Two of these line up a card's contacts, at 1.0 mm pitch, with a host below and a cable head above. Take z = 0 at the underside of the card's board and count upwards.

- Board: 1.6 thick, glass epoxy, with a plain 1.55 mm hole. The pin must stay in it for good.
- Contact plates, 0.8 thick, lie on both faces. Their sprung eyes slide on a 2.0 mm pin below and a 1.5 mm pin above.
- Host hole: for a 2.0 mm pin, from z = -0.8 down, 2.5 deep.
- Cable head hole: for a 1.5 mm pin, from z = 2.4 up, 6 deep.

The pins must find their holes before the contacts touch. Loads are those of the hand: side knocks, and pulls both ways as the neighbours come off. It has to resist rust and wear. 400,000 a year.

The two diameters give the pin its own stop: the 2.0 lower end is a head that seats against the board's underside, round the 1.55 hole. It is pressed in from below. When the cable head is lifted off, the head takes the pull; when the card leaves the host, the knurl does. That knurl is 1.65 across, 0.1 over the hole, and 1.4 long, so it stays within the board and the shank above is smooth for the sprung eye.

Overall length is 10: 2.5 below the board's underside and 7.5 above. That puts 1.7 into the host and 5.1 into the cable head, short of both hole bottoms. Each end tapers to 0.8 over 0.8 mm to find its hole.

Stainless steel 304 resists rust. At 400,000 a year, cold heading from wire wastes almost nothing, and the small step from 1.5 to 2.0 forms in one blow. The knurl is rolled afterwards.

CAD program (FreeCAD, mm):

```python
"""Guide pin, upright. z = 0 is its lower tip, so the board's underside is at z = 2.5."""

import FreeCAD as App
import Part
from FreeCAD import Vector

BOARD_T = 1.6
UNDER = 3  # the board's underside, on a scale that has the pin's lower tip at GUIDE_Z
TOP = UNDER + BOARD_T
GUIDE_D = 1.5
GUIDE_L = 10
GUIDE_Z = 0.5
POINT_D = 0.8
POINT_L = 0.8
PILOT_D = 2  # the pin's head: it seats under the board and enters the host
KNURL_D = 1.65
KNURL = UNDER - GUIDE_Z, TOP - GUIDE_Z - 0.2  # within the board


def guide_profile():
    """Corners (r, z) of a pin that is pointed at both ends and knurled above its head."""
    r, (z0, z1), cone = GUIDE_D / 2, KNURL, 0.2
    return [(0, 0), (POINT_D / 2, 0), (PILOT_D / 2, POINT_L), (PILOT_D / 2, z0), (KNURL_D / 2, z0), (KNURL_D / 2, z1), (r, z1 + cone),
            (r, GUIDE_L - POINT_L), (POINT_D / 2, GUIDE_L), (0, GUIDE_L)]


points = [Vector(r, 0, z) for r, z in guide_profile()]
profile = Part.Face(Part.makePolygon(points + points[:1]))
result = profile.revolve(Vector(0, 0, 0), Vector(0, 0, 1), 360)
Part.show(result)
```
